This piece joins a servo to the belt pulley that bends a robot's wrist. Counted from the face of the servo's horn, the pulley begins at 7.2 mm and has a socket 8.4 mm square, with 1 mm corners, that runs to 11.6 mm. The horn is 20.5 mm across, with four M2 threads 4 mm deep on a 16 mm circle; M2 x 8 screws are to be used, and the pulley covers them once it is on. The torque is 0.6 N·m continuous and 1.9 N·m at stall, while a bearing at the pulley's far end shares the belt's side pull. There is room for 22 mm across. The hand works indoors, and 50 are made a year.

Torque has to go from four small screws into a square socket. A plate of 20.5 mm matches the horn; at 4.5 mm thick it leaves the M2 x 8 screws 3.5 mm of thread. Between their heads a boss of 11.8 mm rises to 7.2 mm and seats the pulley clear of them.

The square key stands on from there and fills the socket's 4.4 mm. In twist it sees about T / (0.208 a³) = 1,900 / (0.208 x 8.4³) = 15 MPa at stall and 5 MPa in continuous use. The belt's side pull adds bending, which brings the stall figure to an estimated 37 MPa, still to be tested. The piece is therefore printed solid in PLA, in fine layers. It stands on its horn face, so the layers lie across the key and bending pulls them apart, their weakest way; the test has to be made on a key printed like this.

The key is made 0.04 mm oversize and dressed with a file until the pulley goes on by hand. A forced fit would push on the servo's output, since the screws have to be driven first.

CAD program (FreeCAD, mm):

```python
"""Pulley carrier. z counts from the servo's front face; the horn's face lies at z = 2."""

import math
import FreeCAD as App
import Part
from FreeCAD import Vector

PRESS = 0.04
LEAD_IN = 0.3
BELT_W = 6
BELT_X = -29.6
BIG_X = -13
BIG_HORN_D = 20.5
BIG_HORN_H = 2
BIG_PCD = 16
CARRIER_T, CARRIER_KEY, CARRIER_KEY_L = 4.5, (8.4, 8.4, 1), 7.1
PULLEY_FLANGE_T = 1
PULLEY_PLAY = 0.4
CLEAR = {2: 2.4, 2.5: 2.9, 3: 3.4, 4: 4.5, 6: 6.6}
HEAD = {2: 4.2, 3: 6.5, 4: 8, 6: 11}
FAR = 150


def polar(r, angle):
    return r * math.cos(math.radians(angle)), r * math.sin(math.radians(angle))


def disc(d, ends, centre=(0, 0)):
    start, end = ends
    return Part.makeCylinder(d / 2, end - start, Vector(centre[0], centre[1], start))


def key(width, height, r, ends, oversize=0):
    start, end = ends
    width, height = width + oversize, height + oversize
    block = Part.makeBox(width, height, end - start, Vector(-width / 2, -height / 2, start))
    corners = [e for e in block.Edges if e.BoundBox.ZLength > (end - start) / 2]
    return block.makeFillet(r + oversize / 2, corners)


BIG_SCREWS = [polar(BIG_PCD / 2, 90 * k) for k in range(4)]
PULLEY_Z = (BIG_X - BELT_X - BELT_W - PULLEY_PLAY, BIG_X - BELT_X + PULLEY_PLAY)
CARRIER_TOP = BIG_HORN_H + CARRIER_T
KEY_TOP = CARRIER_TOP + CARRIER_KEY_L

flange = disc(BIG_HORN_D, (BIG_HORN_H, CARRIER_TOP))
boss = disc(BIG_PCD - HEAD[2], (CARRIER_TOP, PULLEY_Z[0] - PULLEY_FLANGE_T))
pulley_key = key(*CARRIER_KEY, (CARRIER_TOP, KEY_TOP), PRESS)
rim = [e for e in pulley_key.Edges if e.CenterOfMass.z > KEY_TOP - 0.001]
pulley_key = pulley_key.makeChamfer(LEAD_IN, rim)

part = flange.multiFuse([boss, pulley_key]).removeSplitter()
part = part.cut([disc(CLEAR[2], (-FAR / 2, FAR / 2), centre) for centre in BIG_SCREWS])

result = part
Part.show(result)
```
